- Holds a neutron detector flat on a survey robot's deck and shields it from knocks.
- Datum: deck's top, x forward, y left, mm.
- Detector: 131 x 25 x 22 high, 95 g, middle at x 7.5, y 103. It lies on foam pads, 3 thick when free and 2 when squeezed.
- Its 3 mm lead leaves the rear end at z 13 and must turn down and go on rearward at deck level.
- Deck holes for M3: (-86, 83.5) and (81, 98).
- The deck ends at y 144. A switch's rim ends at x -96.
- The detector must stay put when the robot tips or hangs from a line.
- Ten a year; wiped clean after each run.

One printed PETG shell can be both cover and clamp, and at ten a year it needs no tool. It measures 165 x 30 x 26 mm without its lugs.

The pocket has 0.5 mm of play round the detector. Its roof is 24 mm above the deck: 22 for the detector and 2 for the foam. Screwing the cover down squeezes the pads by a third, so the detector can't rattle, and the pocket's walls stop it from sliding away when the robot hangs.

Round the detector, side walls and roof are 2 mm; behind it the side walls are 4 mm. The outside's corners have a radius of 3 mm, which leaves 1.9 mm of wall at the pocket's two sharp front corners. A radius of 6 mm would leave only 0.7 mm there, where a knock can break it. Behind the detector the cover runs on for about 30 mm, so the lead can bend down without a kink. It leaves by a notch 5 mm wide and 8 mm high.

Two lugs, 9 mm high, meet the deck's holes. The cover has no slot through its roof and no groove round its outside: both would gather dirt that a cloth doesn't reach. It prints roof down, which gives the outside a flat face; the lugs then need support.

The part in FreeCAD (millimetres):

```python
"""Neutron cover."""

import FreeCAD as App
import Part
from FreeCAD import Vector

CLEAR = {2: 2.4, 2.5: 2.9, 3: 3.4, 4: 4.5, 6: 6.6}  # ISO 273 medium
WALL = 2
BOSS_D = 9
METER_PLAY = 0.5
FOAM_GAP = 2
TOWER_FOOT_H = 9
NEUTRON_X, NEUTRON_Y, NEUTRON_H, NEUTRON_SIZE = (-89, 76), (88, 118), 26, (131, 25, 22)
NEUTRON_LUGS = [(-86, 83.5), (81, 98)]
NEUTRON_AT_X = 7.5
NEUTRON_NOTCH = (101, 5, 8)


def span(middle, size):
    return middle - size / 2, middle + size / 2


def grown(ends, by):
    return ends[0] - by, ends[1] + by


def block(xs, ys, zs, radius=0):
    box = Part.makeBox(xs[1] - xs[0], ys[1] - ys[0], zs[1] - zs[0], Vector(xs[0], ys[0], zs[0]))
    if radius:
        upright = [e for e in box.Edges if abs(e.CenterOfMass.z - sum(zs) / 2) < 1e-6]
        box = box.makeFillet(radius, upright)
    return box


def bore(places, d, depth):
    return [Part.makeCylinder(d / 2, depth, Vector(x, y, 0)) for x, y in places]


xs, ys = NEUTRON_X, NEUTRON_Y
cover = block(xs, ys, (0, NEUTRON_H), radius=3)  # a larger radius thins the wall at the pocket's sharp corners
(near_x, near_y), (far_x, far_y) = NEUTRON_LUGS
cover = cover.fuse(block(span(near_x, BOSS_D), (near_y - BOSS_D / 2 - 1, ys[0] + WALL), (0, TOWER_FOOT_H)))
cover = cover.fuse(block((xs[1] - WALL, far_x + BOSS_D / 2), span(far_y, BOSS_D), (0, TOWER_FOOT_H)))
cover = cover.removeSplitter()
start, roof = NEUTRON_AT_X - NEUTRON_SIZE[0] / 2 - METER_PLAY, FOAM_GAP + NEUTRON_SIZE[2]
cover = cover.cut(block((start, start + NEUTRON_SIZE[0] + 2 * METER_PLAY), span(sum(ys) / 2, NEUTRON_SIZE[1] + 2 * METER_PLAY), (0, roof)))
cover = cover.cut(block((xs[0] + WALL, start + WALL), grown(ys, -WALL - 2), (0, roof), radius=2))  # room for its lead's bend
cover = cover.cut(block((xs[0], xs[0] + 2 * WALL), span(*NEUTRON_NOTCH[:2]), (0, NEUTRON_NOTCH[2])))
for hole in bore(NEUTRON_LUGS, CLEAR[3], TOWER_FOOT_H):
    cover = cover.cut(hole)

result = cover.removeSplitter()
Part.show(result)
```
